Design the sheet for the stator of a four-pole, 50 Hz induction motor; 116 of them make a stack 58 mm high, so 464,000 are needed a year. The stack sits in a cup bored 111.91 mm, in which a 5 mm key screw reaches 2.5 mm inside a 112 mm circle. A rotor 62 mm across turns inside it with a 0.3 mm air gap. Twenty-four coil sides pass through, each of 140 wires of 0.56 mm inside a 0.25 mm film. Every pole carries 1.35 mWb. The stack must hold together while it is handled and wound.

Alternating flux at 50 Hz calls for thin electrical steel: M400-50A, 0.5 mm thick. The number wanted makes stamping the only sensible process.

The outside is 112 mm, 0.09 mm over the cup's bore, for a shrink fit. The bore is 62.6 mm. Each slot widens outward from 4.8 to 7 mm, which leaves teeth with parallel sides, 4.2 mm wide. At the flux's crest a tooth carries 1.35 × (π/2) / 6 = 0.35 mWb, or 1.5 T. A slot has about 78 mm² for 34.5 mm² of copper, its film and the gaps between wires; its mouth is 2.2 mm.

Behind the slots 9.5 mm of yoke remain, at 1.3 T. A notch 6 mm wide and 3 mm deep takes the key screw and leaves 6.5 mm there, so the flux rises locally to about 1.9 T.

Four pegs of 3 mm, pushed up 0.3 mm by the punch, press into pits in the next sheet and lock the stack without welding.

The model, in FreeCAD:

```python
"""Stator lamination."""

import math
import FreeCAD as App
import Part
from FreeCAD import Vector

SHEET = 0.5
STATOR_D = 112
ROTOR_D, AIR_GAP = 62, 0.3
STATOR_BORE = ROTOR_D + 2 * AIR_GAP
SLOTS, SLOT_MOUTH, SLOT_INNER, SLOT_OUTER = 24, 2.2, (34.6, 4.8), (43, 7)
INTERLOCKS, INTERLOCK_R, INTERLOCK_D, INTERLOCK_H, INTERLOCK_FIT = 4, 51, 3, 0.3, 0.02  # half-sheared pegs, each tight in the next sheet's pit
NOTCH_W = 6
NOTCH_DEPTH = 3


def pear(inner, outer):
    """A tapered slot along x between two round ends, each (radius, width)."""
    (x0, r0), (x1, r1) = ((x, w / 2) for x, w in (inner, outer))
    lean = math.asin((r1 - r0) / (x1 - x0))
    a, b = (Vector(x - r * math.sin(lean), r * math.cos(lean), 0) for x, r in ((x0, r0), (x1, r1)))
    a_low, b_low = Vector(a.x, -a.y, 0), Vector(b.x, -b.y, 0)
    wire = Part.Wire([
        Part.LineSegment(a_low, b_low).toShape(),
        Part.Arc(b_low, Vector(x1 + r1, 0, 0), b).toShape(),
        Part.LineSegment(b, a).toShape(),
        Part.Arc(a, Vector(x0 - r0, 0, 0), a_low).toShape(),
    ])
    return Part.Face(wire)


def stator_notch():
    notch = Part.makeBox(NOTCH_DEPTH + 0.5, NOTCH_W, SHEET, Vector(STATOR_D / 2 - NOTCH_DEPTH, -NOTCH_W / 2, 0))
    corners = [e for e in notch.Edges if e.BoundBox.ZLength > SHEET / 2]
    return notch.makeFillet(0.4, corners)


def stator_slot():
    slot = pear(SLOT_INNER, SLOT_OUTER).extrude(Vector(0, 0, SHEET))
    mouth = Part.makeBox(3, SLOT_MOUTH, SHEET, Vector(STATOR_BORE / 2 + 0.5 - 3 / 2, -SLOT_MOUTH / 2, 0))
    return slot.fuse(mouth).removeSplitter()


lamination = Part.makeCylinder(STATOR_D / 2, SHEET)
lamination = lamination.cut(Part.makeCylinder(STATOR_BORE / 2, SHEET))
slot = stator_slot()
slots = [slot.rotated(Vector(0, 0, 0), Vector(0, 0, 1), i * 360 / SLOTS) for i in range(SLOTS)]
lamination = lamination.cut(slots + [stator_notch()])

pits, pegs = [], []
for i in range(INTERLOCKS):
    angle = math.radians(180 / INTERLOCKS + i * 360 / INTERLOCKS)
    x, y = INTERLOCK_R * math.cos(angle), INTERLOCK_R * math.sin(angle)
    pits.append(Part.makeCylinder(INTERLOCK_D / 2, INTERLOCK_H, Vector(x, y, 0)))
    pegs.append(Part.makeCylinder((INTERLOCK_D + INTERLOCK_FIT) / 2, INTERLOCK_H, Vector(x, y, SHEET)))
lamination = lamination.cut(pits).fuse(pegs).removeSplitter()

result = lamination
Part.show(result)
```
